A turquoise strip runs up the nose and along the crown of a black quadcopter body and aims its infrared emitter, a 3 mm LED 4.6 long without a flange, whose two 0.5 mm legs stand 2.54 apart. Measured in mm from the aircraft's middle at ground level, with y to the tail, the shell's recess starts at the nose at y -24, z 13, carries the strip over a crown at z 25.9 and ends at y 10; it is 9.9 wide at the foot of the nose and 7.4 at the rear end, with two 1.4 holes on the centre line at y -7 and 4. Its floor lies about 1.2 under the strip's outer face, which stands up to 0.6 proud of the shell on the crown. Above z 19.2, from the nose back to y -11.2, the recess has no floor but a window 10.2 wide into the shell, with room for the LED's seat. The LED points straight ahead with its axis at z 21.5 and its back at y -19.5, the strip sees only knocks in play, and 200,000 are made a year.

The colour must end in a clean line against black, so this is a separate ABS moulding, sprayed before it is fitted. It is 1.2 thick at the crown and 0.75 at its bevelled edges, flat below, and follows the recess with 0.1 to spare on each side of the crown.

The LED's seat is moulded into it, so strip and emitter go in as one unit. The bore is 3.2, cored by a slide from the front. Its floor is 1.05 thick, with a slot of about 3.1 x 1.0 that passes both legs. The tip of the LED's dome stands slightly proud of the strip, so the bore clips little of its beam.

Two 1.3 pegs with tapered ends place the strip while the cement sets. A shallow scoop with four ribs is styling; a wall under it keeps the strip closed.

The model, in CadQuery:

```python
"""Centre strip."""

import math
import cadquery as cq

WALL = 1.05  # ABS shells; the least that fills
PLAY = 0.1  # between mouldings, on each side
SEAM = 13.0
NOSE = -24.0
STRIP_ROWS = ((-24.15, SEAM, 4.8), (-24.05, 16.3, 4.76), (-23.95, 19.2, 4.72), (-23.55, 21.3, 4.7), (-22.4, 22.8, 4.72), (-20.3, 23.8, 4.8), (-17, 24.6, 4.9),
              (-12.5, 25.3, 4.95), (-7, 25.8, 4.9), (-1, 25.9, 4.65), (5, 25.4, 4.15), (10, 24.6, 3.6))
STRIP_THICK = 1.2
STRIP_EDGE = 0.75
SCOOP_FRONT, SCOOP_BACK, SCOOP_Z, SCOOP_SLOPE, SCOOP_HALF = -22.5, -13.2, 24.35, 5.5, 3.0
GRILLE_X, GRILLE_W, GRILLE_FRONT = (-1.6, -0.53, 0.53, 1.6), 0.5, -16.0
STRIP_PEGS, PEG_D, PEG_END = (-7.0, 4.0), 1.3, 23.0
WINDOW_SILL = 19.2
EMITTER_D = 3.0
EMITTER_Z = 21.5
EMITTER_BACK = -19.5
LEG = 0.5
LEG_PITCH = 2.54
RECEIVER_TOP = 31.1
LEAD_IN = 0.3


def block(x, y, z):
    """A box between two values on each axis."""
    size = [abs(b - a) for a, b in (x, y, z)]
    return cq.Workplane("XY").box(*size, centered=False).translate((min(x), min(y), min(z)))


def rod(x, z, y0, y1, d):
    """A cylinder along y."""
    return cq.Workplane("XZ", origin=(x, max(y0, y1), z)).circle(d / 2).extrude(abs(y1 - y0))


def prism_x(points, x0, x1):
    """A polygon of (y, z), drawn out along x."""
    return cq.Workplane("YZ", origin=(x0, 0, 0)).polyline(points).close().extrude(x1 - x0)


def between(rows, count):
    """So many rows at even steps along the first column, on curves through the given rows that never overshoot them."""
    steps = [b[0] - a[0] for a, b in zip(rows, rows[1:])]
    rates = [[(v - u) / h for u, v in zip(a, b)] for a, b, h in zip(rows, rows[1:], steps)]
    slopes = [rates[0], *([2 * p * q / (p + q) if p * q > 0 else 0 for p, q in zip(a, b)] for a, b in zip(rates, rates[1:])), rates[-1]]
    out = []
    for i in range(count):
        s, k = i * sum(steps) / (count - 1), 0
        while k < len(steps) - 1 and s > steps[k]:
            s, k = s - steps[k], k + 1
        t, h = s / steps[k], steps[k]
        out.append([(1 + 2 * t) * (1 - t) ** 2 * a + t * (1 - t) ** 2 * h * p + t * t * (3 - 2 * t) * b + t * t * (t - 1) * h * q
                    for a, b, p, q in zip(rows[k], rows[k + 1], slopes[k], slopes[k + 1])])
    return out


def strip_stations():
    """Planes across the centre strip, with x across it and y out of it, and its half width at each."""
    run = [0]
    for a, b in zip(STRIP_ROWS, STRIP_ROWS[1:]):
        run.append(run[-1] + math.dist(a[:2], b[:2]))
    rows = [r[1:] for r in between([(s, *r) for s, r in zip(run, STRIP_ROWS)], 25)]
    stations = []
    for k, (y, z, half) in enumerate(rows):
        a, b = rows[max(k - 1, 0)], rows[min(k + 1, len(rows) - 1)]
        along = (0, 0, 1) if k == 0 else (0, 1, 0) if k == len(rows) - 1 else (0, b[0] - a[0], b[1] - a[1])
        stations.append((cq.Plane(origin=(0, y, z), xDir=(-1, 0, 0), normal=along), half))
    return stations


def strip_skin():
    """The centre strip: flat below, crowned above, with a bevel along each edge."""
    sections = []
    for plane, half in strip_stations():
        edge, bevel = STRIP_EDGE - STRIP_THICK, (half - 0.6, -0.2)
        section = (
            cq.Workplane(plane)
            .moveTo(*bevel)
            .lineTo(half, edge)
            .lineTo(half, -STRIP_THICK)
            .lineTo(-half, -STRIP_THICK)
            .lineTo(-half, edge)
            .lineTo(-bevel[0], bevel[1])
            .threePointArc((0, 0), bevel)
            .close()
        )
        sections.append(section.val())
    return cq.Workplane(obj=cq.Solid.makeLoft(sections))


def scoop_plan(up, wider):
    """The scoop's outline, so far above its sloping floor."""
    half, reach = SCOOP_HALF + wider, SCOOP_BACK - SCOOP_FRONT
    slope = math.radians(SCOOP_SLOPE)
    floor = cq.Plane(origin=(0, SCOOP_BACK, SCOOP_Z), xDir=(1, 0, 0), normal=(0, -math.sin(slope), math.cos(slope)))
    return (
        cq.Workplane(floor)
        .workplane(offset=up)
        .moveTo(half, -1.6 * SCOOP_HALF)
        .lineTo(half, -reach)
        .lineTo(-half, -reach)
        .lineTo(-half, -1.6 * SCOOP_HALF)
        .bezier([(-half, wider), (-0.6 * half, wider), (0, wider)], includeCurrent=True)
        .bezier([(0.6 * half, wider), (half, wider), (half, -1.6 * SCOOP_HALF)], includeCurrent=True)
        .close()
        .val()
    )


def emitter_bore():
    """The emitter's seat, with a slot in its floor for both legs."""
    half = (LEG_PITCH + LEG) / 2 + 0.03
    legs = block((-half, half), (EMITTER_BACK - 0.5, EMITTER_BACK + WALL), (EMITTER_Z - LEG, EMITTER_Z + LEG))
    bore = rod(0, EMITTER_Z, NOSE - 15, EMITTER_BACK + WALL, EMITTER_D + 2 * PLAY)
    return rod(0, EMITTER_Z, NOSE - 15, EMITTER_BACK, EMITTER_D + 2 * PLAY).union(legs.intersect(bore))


low, side = WINDOW_SILL + 0.2, EMITTER_D / 2 + WALL
strip = strip_skin()

# socket of the emitter
strip = strip.union(prism_x([(-23.3, low), (-23.0, 21.2), (-22.0, 22.4), (-20.2, 23.1), (EMITTER_BACK + WALL, 23.3), (EMITTER_BACK + WALL, low)], -side, side))

# wall under the scoop
wall = cq.Workplane(obj=cq.Solid.makeLoft([scoop_plan(-WALL, 0.6), scoop_plan(0, 0.65)], True))
strip = strip.union(wall.intersect(block((-5, 5), (EMITTER_BACK - 0.5, 0), (SEAM, RECEIVER_TOP))))

scoop = cq.Workplane(obj=cq.Solid.makeLoft([scoop_plan(0, 0), scoop_plan(1.4, 1.1)], True))
ramp = [(GRILLE_FRONT, SCOOP_Z - 0.4), (SCOOP_BACK, SCOOP_Z + 0.75), (SCOOP_BACK + 2, SCOOP_Z + 1.2), (SCOOP_BACK + 2, SCOOP_Z - 0.4)]
for x in GRILLE_X:
    scoop = scoop.cut(prism_x(ramp, x - GRILLE_W / 2, x + GRILLE_W / 2))
strip = strip.cut(scoop).cut(emitter_bore())

tip = PEG_D / 2 - LEAD_IN * math.tan(math.radians(35))
for y in STRIP_PEGS:
    peg = (
        cq.Workplane("XZ", origin=(0, y, PEG_END))
        .polyline([(0, 0), (tip, 0), (PEG_D / 2, LEAD_IN), (PEG_D / 2, 2.1), (0, 2.1)])
        .close()
        .revolve(360, (0, 0, 0), (0, 1, 0))
    )
    strip = strip.union(peg)

result = strip
```
